At the tail of a balancer's beam, a steel box tube 60 wide and 70 high with 4 mm walls, two stacks of round steel weights hang one each side on a single M30 threaded rod that crosses the beam. This part carries the rod through the beam and gives the stacks their inner stops; as the beam swings, a cylinder bracket 185 mm wide over its screw heads, centred on the beam, passes between the weights and must not be touched. The heavier stack is three discs of 14 kg, each 25 thick, and 60 beams are built a year.

The bracket needs 92.5 mm on each side of the beam's middle. A length of 200 puts the stops at 100 and leaves 7.5 mm clear.

A plain tube does the whole job. Welded through both walls of the beam, it holds the rod, and its two sawn ends are the stops against which the nuts clamp the weights. The 32 bore lets the M30 rod slide in.

The outside is 44, a wall of 6. The heavier stack's centre lies 107.5 from the beam's side, so it bends the tube with 42 x 9.81 x 0.1075 = 44 Nm. On 6,020 mm³ that is 7 MPa, which leaves ample room for jolts in S235. The wall is there to give the weights a broad stop and the welds enough metal.

CAD program (build123d, mm):

```python
"""Weight sleeve."""

from build123d import *

WEIGHT_Y = 100
WEIGHT_SLEEVE_D = 44
WEIGHT_SLEEVE_WALL = 6


def half_section(*steps, edge=0.5):
    """A turned section through (diameter, z), out along the bottom and up the outside, with its square edges broken; a third number rounds a shoulder."""
    points = [Vector(d / 2, z) for d, z, *_ in steps]
    with BuildSketch(Plane.XZ) as sketch:
        Polygon(*points, align=None)
        for a, b, c, (_, _, *r) in zip(points[-1:] + points, points, points[1:] + points[:1], steps):
            into, out = b - a, c - b
            if r:
                fillet(sketch.vertices().sort_by_distance(b)[0], r[0])
            elif edge and b.X > 4 and into.cross(out).Z > 0 and abs(into.dot(out)) < 1e-6 and min(into.length, out.length) > 2 * edge:
                chamfer(sketch.vertices().sort_by_distance(b)[0], edge)
    return sketch.sketch


def ring_section(bore, d, z0, z1, edge=0):
    return half_section((bore, z0), (d, z0), (d, z1), (bore, z1), edge=edge)


with BuildPart() as part:
    revolve(ring_section(WEIGHT_SLEEVE_D - 2 * WEIGHT_SLEEVE_WALL, WEIGHT_SLEEVE_D, -WEIGHT_Y, WEIGHT_Y), Axis.Z)

result = part.part
```
